A robot finger turns at its knuckle on this pin, which stays fixed in the finger's two side walls while the finger swings on bronze bushes between them, slowly and under 250 N at most. From the seat in the first wall, inward, the pin meets a 2.50 mm hole from 0 to 1.5 mm, 2.51 mm bushes from 1.6 to 4.3 and from 7.7 to 10.4, and another 2.50 mm hole from 10.5 to 11.8, where an M1.6 pan-head screw, 3 mm long, may close the far side. Outside the seat there is a 4.8 mm counterbore, 1.1 mm deep, and nothing may stand out of the finger's flank. It must come out again for repair; 800 are needed a year.

The pin has to turn freely in two bushes but not in the walls. So the shank is ground to 2.49 mm, and only a 1.4 mm band under the head is 2.52 mm, which presses into the first wall. The far end slides into its hole, and a screw in its M1.6 thread keeps the pin from walking out. For repair the screw is removed and the pin pushed back.

The head, 4.6 mm across and 1.1 mm high, fills its counterbore flush with the flank. It has a slot 1 mm wide, so the pin can be held while the screw is tightened.

It is turned from 420 stainless and ground. Each end carries 125 N about 2.1 mm from wall to bush, 263 N mm. The thread hollows the far end there, and what remains sees about 210 MPa, which 420 bears even when soft.

CAD program (CadQuery, mm):

```python
"""Knuckle pin."""

import cadquery as cq

PITCH = {1.6: 0.35, 2: 0.4, 2.5: 0.45, 3: 0.5, 4: 0.7}
PIVOT = 2.5  # reamed in line through both walls of every main pivot
PIVOT_PIN = PIVOT - 0.01
BAND, BAND_L = PIVOT + 0.02, 1.4  # under each pivot pin's head, pressed into the near wall
LEAD_IN = 0.3
PIN_HEAD = 4.6
PIN_HEAD_H = 1.1
SLEEVE_THREAD = 3.6
PIN_SLOT, PIN_SLOT_DEEP = 1, 0.5  # as wide as the smallest end mill
PAN_HEADS = {1.6: (3.2, 1.3), 2: (4, 1.6)}
ROOT_W = 14.6
KNUCKLE_SEAT = ROOT_W / 2 - 0.2 - PIN_HEAD_H
KNUCKLE_END = KNUCKLE_SEAT + PIN_HEAD_H - PAN_HEADS[1.6][1]


def tapped(z, d, depth):
    """A blind thread, its core drilled two pitches deeper."""
    bottom = cq.Workplane("XY", origin=(0, 0, z))
    thread = bottom.circle(d / 2).extrude(depth)
    core = bottom.circle((d - PITCH[d]) / 2).extrude(depth + 2 * PITCH[d])
    return thread.union(core)


KNUCKLE_SHANK = KNUCKLE_SEAT + KNUCKLE_END
shank = KNUCKLE_SHANK
head = PIN_HEAD
high = PIN_HEAD_H

r = PIVOT_PIN / 2
pin = (
    cq.Workplane("XZ")
    .polyline([
        (0, -shank),
        (r - 0.1, -shank),
        (r, LEAD_IN - shank),
        (r, -BAND_L),
        (BAND / 2, -BAND_L),
        (BAND / 2, 0),
        (head / 2, 0),
        (head / 2, high),
        (0, high),
    ])
    .close()
    .revolve(360, (0, 0), (0, 1))
)
slot = cq.Workplane("XY", origin=(0, 0, high)).box(6, PIN_SLOT, 2 * PIN_SLOT_DEEP)

result = pin.cut(slot).cut(tapped(-shank, 1.6, SLEEVE_THREAD))
```
